- Job: hold two floor sensors ahead of a tape-guided robot's chassis. One reads magnetic tape, the other reads cards.
- Datum: the middle of the chassis's front edge. The chassis top is 35 mm above the floor and has two M4 threads, 90 mm apart, 12 mm behind the edge.
- Tape sensor: 124 x 30 x 14 mm, 75 g, two M4 threads in its top, 100 mm apart. Its middle is 96 mm ahead of the edge.
- Card reader: 80 x 52 x 14 mm, 60 g, M4 threads 64 mm apart, middle 42 mm ahead.
- Each has a 14 x 7 mm socket standing 6 mm out of the middle of its top, and a plug goes on it.
- Sensor undersides: 18 to 25 mm above the floor. Their place along the tape needs a few millimetres of adjustment.
- Nothing near the tape sensor may disturb its field.
- Swivelling castors leave 132 mm of width.

Steel this close to the tape sensor would bend the field it reads, so the plate is aluminium, 5052-H32. It carries only 135 g, and 3 mm is ample for that. Laser cutting and tumbling finish it.

The plate lies on the chassis and the sensors hang from its underside. That puts their lower faces at 35 − 14 = 21 mm above the floor, inside the range, without spacers or a bend.

It is 124 mm wide, as wide as the tape sensor, which leaves 4 mm a side to the castors. Its length of 138 mm laps the chassis by 26 mm and just covers the front sensor.

The two chassis holes are slots, 4.5 x 12 mm, lying along the direction of travel. They let both sensors shift together by about 4 mm each way. A 40 x 16 mm window over each socket gives the plug room. The sensor holes are plain 4.5 mm.

The model, in CadQuery:

```python
"""Nose plate. Aluminium, so that it doesn't disturb the track sensor; its slots set the sensors along the tape.

The robot faces -y. The origin is the robot's middle, so the chassis's front edge lies at y = -120; z = 0 is the plate's underside, on the chassis top.
"""

import cadquery as cq

SIDES = (-1, 1)
CLEAR = {3: 3.4, 4: 4.5, 5: 5.5, 6: 6.6, 8: 9}  # clearance holes
NOSE_SIZE, NOSE_Y, NOSE, NOSE_SCREWS = (124, 138), -163, 3, (90, -108)
TRACK_Y = -216
TRACK_SCREWS = 100
CARD_Y = -162
CARD_SCREWS = 64
NOSE_HOLES = [(side * NOSE_SCREWS[0] / 2, NOSE_SCREWS[1]) for side in SIDES]
NOSE_SENSOR_HOLES = [(side * pitch / 2, y) for pitch, y in ((TRACK_SCREWS, TRACK_Y), (CARD_SCREWS, CARD_Y)) for side in SIDES]


def rounded_plate(size, corner, thick, spots):
    return cq.Workplane("XY").pushPoints(spots).rect(*size).extrude(thick).edges("|Z").fillet(corner)


result = (
    rounded_plate(NOSE_SIZE, 8, NOSE, [(0, NOSE_Y)])
    .cut(rounded_plate((CLEAR[4], 12), 2.2, NOSE, NOSE_HOLES))
    .cut(rounded_plate((40, 16), 6, NOSE, [(0, TRACK_Y), (0, CARD_Y)]))
    .faces(">Z")
    .workplane(origin=(0, 0, NOSE))
    .pushPoints(NOSE_SENSOR_HOLES)
    .hole(CLEAR[4])
)
```
